Needed: 400 a year of the main deck of a small quadcopter. Arms are clamped under it, and electronics, a movable transmitter carrier and the roof posts stand on it.

Positions from the centre, x to the tail:
- M3 screws pass up into 5.8 mm posts at (±30.2, ±20.6) and (62.7, 0).
- M3 screws from below need threads here at (±19.5, ±5.3) for the arms, and on centred squares of 20 and 30.5 mm for the electronics.
- The carrier has a key 14 mm long, 3 mm wide and 2 mm deep. Its middle travels along y = 0 from x = 34.3 to 43.3, with a clamp screw from below.
- An antenna mount slides on from behind. It must not turn about the tail screw.

A crash pushes an arm up with 665 N at an outer screw. The deck must not short bare leads, and it should be light but above all cheap.

Electronics lie right on this deck, so a sheet that doesn't conduct is welcome. It is routed from 2.5 mm glass-epoxy, which is also much cheaper than carbon.

Laminate that thin holds no useful M3 thread. The twelve threaded places are drilled 4.2 mm for knurled press nuts instead. Their flanges sit on top, so a screw from below pulls them onto the plate. The five post holes are plain, 3.2 mm.

The carrier's slot is 23 mm long: 14 mm of key and 9 mm of travel, so its ends are the stops. At 3.4 mm wide it gives the key 0.4 mm of play.

Lobes of 7.4 mm radius back the arms where the crash load pushes up. Behind them the plate tapers to a round tail, and its two sloping flanks give the antenna mount a seat that can't turn. Three pairs of windows take out weight.

The model, in CadQuery:

```python
"""Middle plate."""

import math
import cadquery as cq


class Lobe(tuple):
    """A round end (x, y, radius) of an outline, about a centre. The other stations of an outline are corners (x, y, radius)."""


PLATE_T = 2.5
EDGE = 0.4  # chamfer round the outline, on both faces
CLEAR_D = 3.2
NUT_HOLE_D = 4.2
POST_X, POST_Y = 30.2, 20.6  # outer arm screw and its standoff
ROOT_X, ROOT_Y = 19.5, 5.3  # inner arm screw and its press nut
TAIL_X = 62.7
STACKS = (20, 30.5)  # flight controller patterns, M3
NOTCH_X, NOTCH_R = 21, 7.5  # between two arms
WAIST_Y = 19.3
MIDDLE_LOBE_R = 7.4
MIDDLE_HALF = [Lobe((TAIL_X, 0, 4)), (52.8, 17, 4), (40.3, 17.7, 10), Lobe((POST_X, POST_Y, MIDDLE_LOBE_R)), (19.5, WAIST_Y, 12),
               (3.7, WAIST_Y, 2), (0, 23.1, 1), (-3.7, WAIST_Y, 2), (-19.5, WAIST_Y, 12), Lobe((-POST_X, POST_Y, MIDDLE_LOBE_R)),
               (-NOTCH_X, 0, NOTCH_R)]
MIDDLE_WINDOWS = [[(0, 5, 2.2), (9.6, 14.8, 2.2), (-9.6, 14.8, 2.2)],
                  [(32.5, 4.7, 1.5), (42, 4.7, 2), (48.7, 12.8, 2), (38, 12.8, 2)],
                  [(50.5, 1.9, 2), (59.7, 1.9, 2), (50.5, 11.6, 2)]]
SLIDER_X = 39.3
KEY_L = 14
KEY_R = 1
TRACK_W, SLIDER_TRAVEL = 3.4, (-5, 4)


def both_sides(x, y):
    return [(x, -y), (x, y)]


def four_corners(x, y):
    return both_sides(-x, y) + both_sides(x, y)


def flipped(stations):
    """The same stations on the other side of the x axis, in the opposite order."""
    return [type(s)((s[0], -s[1], s[2])) for s in reversed(stations)]


def whole(half):
    return half + flipped([s for s in half if s[1]])


def outline(stations):
    """A closed wire of straight lines and tangent arcs through corners and round lobes; past lobes it runs counter-clockwise."""
    spots = [(x, y, r if isinstance(s, Lobe) else 0) for s in stations for x, y, r in [s]]
    # heading of each straight line, in radians
    ways = [math.atan2(yb - ya, xb - xa) + math.asin((ra - rb) / math.hypot(xb - xa, yb - ya))
            for (xa, ya, ra), (xb, yb, rb) in zip(spots, spots[1:] + spots[:1])]
    bends = []
    for (x, y, r), (_, _, lobe), come, go in zip(stations, spots, ways[-1:] + ways, ways):
        if lobe:
            bends.append(((x + r * math.sin(come), y - r * math.cos(come)),
                          (x + r * math.sin(go), y - r * math.cos(go))))
        else:
            lead = r * abs(math.tan((go - come) / 2))
            bends.append(((x - lead * math.cos(come), y - lead * math.sin(come)),
                          (x + lead * math.cos(go), y + lead * math.sin(go))))
    path = cq.Workplane("XY").moveTo(*bends[-1][1])
    for start, end in bends:
        path = path.lineTo(*start).tangentArcPoint(end, relative=False)
    return path.close()


POSTS = four_corners(POST_X, POST_Y)
ROOTS = four_corners(ROOT_X, ROOT_Y)
TAIL = [(TAIL_X, 0)]
PRESS_NUTS = ROOTS + [p for side in STACKS for p in four_corners(side / 2, side / 2)]

plate = outline(whole(MIDDLE_HALF)).extrude(PLATE_T).faces("|Z").edges().chamfer(EDGE)

for window in MIDDLE_WINDOWS:
    plate = plate.cut(outline(window).extrude(PLATE_T)).cut(outline(flipped(window)).extrude(PLATE_T))

track = (
    cq.Workplane("XY")
    .center(SLIDER_X + sum(SLIDER_TRAVEL) / 2, 0)
    .rect(SLIDER_TRAVEL[1] - SLIDER_TRAVEL[0] + KEY_L, TRACK_W)
    .extrude(PLATE_T)
    .edges("|Z")
    .fillet(KEY_R)
)
plate = plate.cut(track)

result = (
    plate
    .faces(">Z").workplane(origin=(0, 0, 0))
    .pushPoints(POSTS + TAIL)
    .hole(CLEAR_D)
    .faces(">Z").workplane(origin=(0, 0, 0))
    .pushPoints(PRESS_NUTS)
    .hole(NUT_HOLE_D)
)
```
